A folding toy robot wants an armour plate over the front of each knee, 120,000 a year, that moves with the thigh while the knee bends 58.5°. It sits on the thigh's flat front, 18 mm wide and 10 mm ahead of the knee axis, where a 3.1 mm hole lies on the centre line 2 mm below that axis; below, it must sweep through a notch in the shin whose half width is 9.3 mm at 17 mm from the axis, 8 mm at 21.5, 4.2 mm at 27.5 and 3.9 mm at 31.8. It takes knocks but no working load.

The shin's notch narrows with distance from the knee, and the plate narrows with it. It is about 17 mm wide near the axis and ends in a tab 6.8 mm wide. The tab's far corner stays about 31 mm from the axis, inside the notch, with 0.5 mm at each side.

It is injection moulded ABS, the usual material for bumps, and bonds well with solvent cement. The plate stands 6 mm proud with sloping edges, so a knock slides off. It is cored from behind to walls of about 1.5 to 2.1 mm; the tab is solid, 2.6 mm thick. The coring limits sink marks on the visible face, and the peg is cored too: it is 3.1 mm across where it meets the 1.8 mm front wall, and if it were solid, a sink mark would show there. Its core hole is 6.4 mm deep, from its tip to the back of that wall, and widens from 1.5 mm at the floor to 1.6 mm at the mouth, so that the core pin draws. That leaves 0.7 to 0.8 mm of plastic round the hole, less than half the wall.

A 2.95 mm peg reaches 2.2 mm into the hole and locates the plate while the cement sets. The shape is symmetrical, so one mould serves both legs.

CAD program (CadQuery, mm):

```python
"""Knee guard. x runs from the leg's middle, the front looks toward -y and z points up; the knee axis lies along x at y = -5, z = 110."""

import math
import cadquery as cq

PIN_DRAFT = 0.6  # degrees
PEG_D = 3
KNEE_GUARD = [(6.5, 118, 1.5), (9, 106, 30), (7.6, 94, 14), (3.6, 87.5, 2)]
KNEE_TAB, KNEE_GUARD_Y, KNEE_GUARD_PEG_Z = [(3.4, 81.5), (3.4, 91), (-3.4, 91), (-3.4, 81.5)], (-15, -21), 108


def lean(depth, degrees=PIN_DRAFT):
    """How far a drafted wall leans over that depth."""
    return abs(depth) * math.tan(math.radians(degrees))


def both(half):
    """A whole outline from its right half."""
    return [*half, *((-p[0], *p[1:]) for p in reversed(half) if p[0])]


def corners(outline, inset):
    """Each corner of a convex, clockwise outline of (x, z, radius) that is moved in by inset: its arc's start, middle and end."""
    points = [cq.Vector(x, z) for x, z, _ in outline]
    out = []
    for k, p in enumerate(points):
        u = (p - points[k - 1]).normalized()
        v = (points[(k + 1) % len(points)] - p).normalized()
        mitre = cq.Vector((u + v).y, -(u + v).x) * (1 / (1 + u.dot(v)))
        p = p + mitre * inset
        r = max(outline[k][2] - inset, 0.2)
        reach, centre = r * abs(u.cross(v).z) / (1 + u.dot(v)), p + mitre * r
        arc = (p - u * reach, centre - mitre.normalized() * r, p + v * reach)
        out.append([(q.x, q.y) for q in arc])
    return out


def ring(outline, y, inset=0.0):
    """The outline as a wire across the y axis."""
    arcs = corners(outline, inset)
    path = cq.Workplane("XZ", origin=(0, y, 0)).moveTo(*arcs[-1][2])
    for start, middle, end in arcs:
        path = path.lineTo(*start).threePointArc(middle, end)
    return path.close().val()


def stack(outline, *levels):
    """A solid along y through levels (y, inset) of one outline."""
    return cq.Workplane(obj=cq.Solid.makeLoft([ring(outline, y, inset) for y, inset in levels], True))


def post(z, d, root, tip):
    """A boss or core pin along y that is d across at its tip and grows toward its root."""
    way = cq.Vector(0, math.copysign(1, tip - root), 0)
    return cq.Workplane(
        obj=cq.Solid.makeCone(d / 2 + lean(tip - root), d / 2, abs(tip - root), cq.Vector(0, root, z), way)
    )


def make_knee_guard():
    back, front = KNEE_GUARD_Y
    outline = both(KNEE_GUARD)
    tab = cq.Workplane("XZ", origin=(0, back, 0)).polyline(KNEE_TAB).close().extrude(2.6)
    return (
        stack(outline, (back, 0), (back - 2, 0.1), (front, 2.2))
        .union(tab)
        .cut(stack(outline, (back, 1.6), (front + 1.8, 3)))
        .union(post(KNEE_GUARD_PEG_Z, PEG_D - 0.05, front + 1, back + 2.2))
        .cut(post(KNEE_GUARD_PEG_Z, 1.5, back + 2.2, front + 1.8))  # cores the peg, against a sink mark on the front
    )


result = make_knee_guard()
```
